At a robot's elbow, the shaft's far end has to be carried in a steel ear, and the last bearing clamped.

- Datum: the outer face of the taper bearing's inner ring. The 40 mm shaft ends 16.25 mm beyond it, with an M12 thread.
- Ear: from 13.25 to 43.25 mm, with a 50 mm bore. The shaft goes in from the other side.
- Seal: for a 50 mm shaft, from 1.25 to 9.25 mm.
- A loose shim, nominally 4 mm, lies on the shaft's end. Its thickness must set the bearings' preload.
- Radial load through this ear: up to 37 kN.
- Nothing should stand out of the ear.
- 10 a year.

One sleeve can do three jobs here: fill the space between shaft and ear, carry the seal, and press on the bearing.

It is 49.96 outside and 40.25 long. The first part is bored 40.04 over the shaft, to a depth of 20.25. That is the shaft's 16.25 plus the shim's 4, so the screw draws the sleeve against the ring until its web meets the shim. A thinner shim gives more preload.

The web is 10 thick, with a 13.5 hole. A counterbore of 24 takes the M12 head, which ends 1 mm inside the ear's face.

In the ear the sleeve bears over 27 mm: 37,000 / (50 × 27) = 27 MPa. Its 5 mm wall sees about 53 MPa of shear on average. It is turned from 42CrMo4 bar, with outside and bore in one chucking to keep shaft and ear in line.

The model, in build123d:

```python
"""Elbow bush, about z from the arm's middle; the inner ring's outer face lies at z = 55.75, and the screw's head toward +z."""

from types import SimpleNamespace as Sizes
from build123d import *

LEAD = 0.5  # lead-in chamfer of seats, shaft ends and tapped holes
FIT = 0.04  # clearance of a slip fit, taken off the sleeve's outside and added to its bore
GROUND = 1  # what grinding both faces takes off a plate
CLEAR = {4: 4.5, 5: 5.5, 6: 6.6, 8: 9, 10: 11, 12: 13.5, 16: 17.5, 20: 22}
COUNTERBORE = {5: 10, 6: 11, 8: 15, 10: 18, 12: 20}
ELBOW_BEARING = Sizes(name="taper roller bearing 30208, 40 x 80 x 19.75", bore=40, od=80, t=19.75, b=18, c=16, corner=1.5,
                      roller=9.4, rollers=17, raceway=13.856, lean=11.992, apex=-131.026, reach=144.387)
FORK_W = 130
PIN_FILLET = 0.8
BUSH_WEB = 10
SHIM_T = 5 - GROUND
ELBOW_PIN = 50
ELBOW_SCREW = 12
ELBOW_END = 72
ELBOW_SEAT = 29
ELBOW_CUP = FORK_W / 2 - ELBOW_SEAT  # outer ring's back from the arm's middle
ELBOW_CONE = ELBOW_CUP + ELBOW_BEARING.t
EAR_T = 30
EAR_PLAY = 4
EAR_IN = FORK_W / 2 + EAR_PLAY


def section(outside, inside=(), lead=LEAD, fillets=()):
    """Half section of a round piece about z. Each step is (diameter, from z, to z); outer corners are chamfered, and fillets names inner ones (diameter, z)."""
    points = [(d / 2, z) for d, *ends in outside for z in ends]
    points += [(d / 2, z) for d, *ends in inside for z in ends][::-1] or [(0, points[-1][1]), (0, points[0][1])]
    corners = []
    for a, b, c in zip(points[-1:] + points, points, points[1:] + points[:1]):
        before, after = Vector(*a) - Vector(*b), Vector(*c) - Vector(*b)
        if lead and b[0] and after.cross(before).Z > 0 and min(before.length, after.length) > 2 * lead:
            corners += [Vector(*b) + way.normalized() * lead for way in (before, after)]
        else:
            corners.append(Vector(*b))
    with BuildSketch(Plane.XZ) as half:
        Polygon(*corners, align=None)
        for d, z in fillets:
            fillet(half.vertices().sort_by_distance((d / 2, z, 0))[0], PIN_FILLET)
    return half.sketch


d = ELBOW_PIN
bore = ELBOW_BEARING.bore
start = ELBOW_CONE
shaft_end = ELBOW_END
end = EAR_IN + EAR_T - 3
screw = ELBOW_SCREW

web = shaft_end + SHIM_T
with BuildPart() as bush:
    revolve(section([(d - FIT, start, end)], [(bore + FIT, start, web), (CLEAR[screw], web, web + BUSH_WEB), (COUNTERBORE[screw] + 4, web + BUSH_WEB, end)]), Axis.Z)

result = bush.part
```
